In the stand of a pallet magazine, a cross member joins the left and right halves. There are two per machine, 120 a year.

Measured from the machine's centre line:

- At 450 mm on each side a skid 50 mm wide lies on top, and a 60 mm square leg stands directly below.
- From 155 to 200 mm on each side a guide channel for the pallet pusher rests on top. Each puts at most 800 N on the member, about 170 mm out, when a pallet jams.
- On the centre line a chain's wear strip lies on top, held by one M5 x 8 screw that reaches 4 mm below the strip.

The skids carry the pallets, and their load passes straight down into the legs. Everything on top must lie in one plane.

Since each skid stands right above a leg, the pallets' weight only squeezes this member and does not bend it. What bends it are the two guide channels, 800 N each at 280 mm from the legs: 224 N m. A 60 x 60 x 3 tube takes that at 19 N/mm², and it matches the legs' width.

I saw it 980 mm long. That puts each end 10 mm outside the leg's outer face, which leaves a ledge for the weld.

The flat top gives skids, channels and wear strip their common plane. One M5 hole is tapped through the top wall at mid-length. The 3 mm wall holds nearly four turns of thread, enough for a screw that only keeps a strip in place.

CAD program (build123d, mm):

```python
"""Stand tie."""

from build123d import *

CUT = Mode.SUBTRACT
TUBE_60 = (60, 60, 3)
SKID_X = 450


def box_tube(section, length):
    w, h, wall = section
    with BuildPart() as tube:
        with BuildSketch(Plane.YZ):
            RectangleRounded(w, h, 2 * wall)
            RectangleRounded(w - 2 * wall, h - 2 * wall, wall, mode=CUT)
        extrude(amount=length / 2, both=True)
    return tube.part


length = 2 * SKID_X + 80

with BuildPart() as tie:
    add(box_tube(TUBE_60, length))
    with Locations((0, 0, TUBE_60[1] / 2)):
        Hole(2.5, TUBE_60[2] + 1)  # for the chain's wear strip

result = tie.part
```
